- Job: inner side wall of a robot cell's tower. It ties two posts together and forms one side of an electrical cabinet (IP54).
- Datum: x from the tower's front, z from the deck.
- Posts: 40 mm square, centred at x 22 and 801, z 10 to 1,448. The liner lies on their inner faces. Room in x: 2 to 823.
- Cabinet sheets meet it from x 42 to 818 and z 760 to 1,448. The cabinet itself begins at x 170; ahead of that a wing of its front sheet lies flat on the liner. Its share of their weight and contents is about 350 N.
- Conveyor bolts M10: x 22 and 801, z 188.
- Light sensors M18: x 115, z 276 and 581, with a spare place at z 652.
- Cable entry plate: opening 160 × 120, corners R15, x 515 to 675, z 970 to 1,090.
- Floor cables up to 20 mm thick slant through at x 585 to 660, z 130 to 200. Leads cross at x 568, z 216, and at x 560 to 605, z 520 to 550.
- Needed: 150 a year.

This wall is flat and full of openings, so it is one laser-cut sheet of DC01, 817 × 1,437 × 2 mm, powder coated. The 350 N hangs in the sheet's own plane and passes along the post welds, so 2 mm is ample. It matches ordinary cabinet sheet for welding.

It stops 1 mm above the post feet and stays 1 mm and 3 mm inside the room at front and rear.

Three windows have 15 mm corners. The top one fits the entry plate exactly, because it belongs to the sealed cabinet. The other two lie below the cabinet floor and need no seal. One, 120 × 80 mm, takes the upper leads; the other, 270 × 310 mm, takes the slanting floor cables and the low lead.

Bolt holes are 11 mm. The three sensor holes are 18.4 mm, in front of the cabinet, so the spare one needs only a plug.

CAD program (CadQuery, mm):

```python
"""Far liner, drawn flat: x is the brief's x + 1265, y is the brief's z + 80 (height above the floor), and the face at z = 0 lies on the posts."""

import cadquery as cq

BASE_BACK = 2090
DECK_TOP = 80
TOWER_FRONT = 1265
ROOF_TOP = 1600
SHEET = 2
POST = 40
POST_FOOT = 10
ROOF_BEAM = 70
FIT_GAP = 2
POSTS_X = (TOWER_FRONT + SHEET + POST / 2, BASE_BACK - SHEET - FIT_GAP - POST / 2)
POST_TOP = ROOF_TOP - SHEET - ROOF_BEAM
EYE_X, SPARE_EYE_Z, EYE_HOLE = 1380, 732, 18.4  # the plugged hole above takes the upper beam where blanks ride on pallets
CABLE_WINDOW = (1780, 1940, 1050, 1170)
LOWER_BELT, UPPER_BELT = (740, 2870, 296, 10), (1075, 2660, 601, 7)
ROLLER_D = 84
BELT_THICK = 3
EYE_RISE = 15  # of the counting beams over their belts
EYES_Z = [z + ROLLER_D / 2 + BELT_THICK + EYE_RISE for _, _, z, _ in (LOWER_BELT, UPPER_BELT)]
MOUNT_Z = 268
CLEAR = {3: 3.4, 4: 4.5, 5: 5.5, 6: 6.6, 8: 9, 10: 11, 12: 13.5, 16: 17.5}


def drilled(points, d):
    return cq.Workplane("XY").pushPoints(points).circle(d / 2).extrude(SHEET)


def cleared(points, m):
    """Clearance holes in the piece that lies under the screws' heads."""
    return drilled(points, CLEAR[m])


def oblong(x0, x1, y0, y1):
    return cq.Workplane("XY", origin=(x0, y0, 0)).box(x1 - x0, y1 - y0, SHEET, centered=False)


POST_BOTTOM = DECK_TOP + POST_FOOT

liner = oblong(TOWER_FRONT + 3, BASE_BACK - 3 - FIT_GAP, POST_BOTTOM + 1, POST_TOP)
for window in [CABLE_WINDOW, (1730, 2000, 120, 430), (1780, 1900, 560, 640)]:
    liner = liner.cut(oblong(*window).edges("|Z").fillet(15))
liner = liner.cut(cleared([(x, MOUNT_Z) for x in POSTS_X], 10))
liner = liner.cut(drilled([(EYE_X, z) for z in [*EYES_Z, SPARE_EYE_Z]], EYE_HOLE))

result = liner
```
